A wall robot, built once this year, carries four markers on a spinning disc. Each must float 25 mm against the wall, so four guides are needed. Heights count from the disc's front face. The marker sits in a round cup, 30.4 mm across and 45 long, whose bottom is 45 mm up when it is out. A screw, 3 mm thick, sticks out of the cup 12 mm above its bottom, away from the disc's axis. A spring 11.8 mm across pushes the cup out with 1.6 N, rising to 3.7 N when in. The cup may neither fall out nor turn, and the spring must not be crushed. M4 screws come from behind the disc, 29 and 45 mm from the marker's axis, toward the centre. The next marker's axis is 54 mm away. The nib ends 140 mm up and drags sideways with half the spring's force.

The load is a few newtons, and the shape is a tube with a foot, so it is printed from PETG.

The tube is 35 mm outside with a 31 mm bore, which gives the cup 0.3 mm all round, and 85 mm long. With the cup out, 40 mm of it is still guided. Drag of 0.8 N at the nib then presses the cup with 1.9 N at the tube's mouth and 1.1 N at the cup's bottom. At a friction of 0.3 that holds back 0.9 N, less than the spring's 1.6, so the cup does not stick.

One slot does two jobs. The cup's screw runs in it, which keeps the cup from turning, and its upper end stops the cup on the way out. On the way in, a rim round the spring stops the cup at 20 mm, before the screw reaches the slot's lower end.

The foot is 12 mm thick, to hold two heat-set M4 inserts.

The part in FreeCAD (millimetres):

```python
"""Pen sleeve. Its foot points along -x to the disc's axis. The slot stops the cup on its way out and keeps the nib along a radius; the rim round the spring stops it on its way in."""

import math
import FreeCAD as App
import Part
from FreeCAD import Vector

CLEAR = {2.5: 2.7, 3: 3.4, 4: 4.5, 5: 5.5, 6: 6.6, 8: 9}  # ISO 273
LEAD = 0.5  # lead-in chamfer
PEN_R = 130
PEN_FLOAT = 25
SLEEVE_D, SLEEVE_BORE, SLEEVE_L, SLEEVE_FLOOR, FOOT_T, FOOT_W, FOOT_SCREW_RS = 35, 31, 85, 2, 12, 16, (85, 101)
CUP_AT = 45
CUP_SCREW_AT = 12
SPRING_BORE = 13


def rims(part, d, z):
    """The round edges about the z axis at the diameter and z."""
    return [e for e in part.Edges if isinstance(e.Curve, Part.Circle) and abs(2 * e.Curve.Radius - d) < 0.01 and (e.Curve.Center - Vector(0, 0, z)).Length < 0.01]


def within(r, end, end_r):
    """The face in the taut line round a circle at the origin and one at x = end, on the -x side."""
    c = (r - end_r) / -end
    s = math.sqrt(1 - c * c)
    a, b = Vector(-r * c, -r * s, 0), Vector(-r * c, r * s, 0)
    p, q = Vector(end - end_r * c, end_r * s, 0), Vector(end - end_r * c, -end_r * s, 0)
    return Part.Face(Part.Wire([
        Part.Arc(a, Vector(r, 0, 0), b).toShape(),
        Part.LineSegment(b, p).toShape(),
        Part.Arc(p, Vector(end - end_r, 0, 0), q).toShape(),
        Part.LineSegment(q, a).toShape(),
    ]))


def slot(x, z, length, width):
    """An upright slot's face, square to the x axis and centred at (x, 0, z)."""
    r = width / 2
    h = length / 2 - r
    a, b = Vector(x, r, z - h), Vector(x, r, z + h)
    c, d = Vector(x, -r, z + h), Vector(x, -r, z - h)
    return Part.Face(Part.Wire([
        Part.LineSegment(a, b).toShape(),
        Part.Arc(b, Vector(x, 0, z + h + r), c).toShape(),
        Part.LineSegment(c, d).toShape(),
        Part.Arc(d, Vector(x, 0, z - h - r), a).toShape(),
    ]))


foot_end = FOOT_SCREW_RS[0] - PEN_R
foot = within(SLEEVE_D / 2 - 1, foot_end, FOOT_W / 2).extrude(Vector(0, 0, FOOT_T))
for r in FOOT_SCREW_RS:
    foot = foot.cut(Part.makeCylinder(5 / 2, FOOT_T, Vector(r - PEN_R, 0, 0)))  # M4 heat-set inserts

sleeve = Part.makeCylinder(SLEEVE_D / 2, SLEEVE_L).fuse(foot).removeSplitter()
floor = Vector(0, 0, SLEEVE_FLOOR)
sleeve = sleeve.cut(Part.makeCylinder(SLEEVE_BORE / 2, SLEEVE_L, floor))
sleeve = sleeve.fuse(Part.makeCylinder(SPRING_BORE / 2 + 2, CUP_AT - PEN_FLOAT - SLEEVE_FLOOR, floor)).removeSplitter()
sleeve = sleeve.cut(Part.makeCylinder(SPRING_BORE / 2, SLEEVE_L, floor))
sleeve = sleeve.makeChamfer(LEAD, rims(sleeve, SLEEVE_BORE, SLEEVE_L))

cup_slot = slot(SLEEVE_D / 2, CUP_AT + CUP_SCREW_AT - PEN_FLOAT / 2 - 0.4, PEN_FLOAT + 4, CLEAR[3] + 0.2)
sleeve = sleeve.cut(cup_slot.extrude(Vector(-5, 0, 0)))

result = sleeve.removeSplitter()
Part.show(result)
```
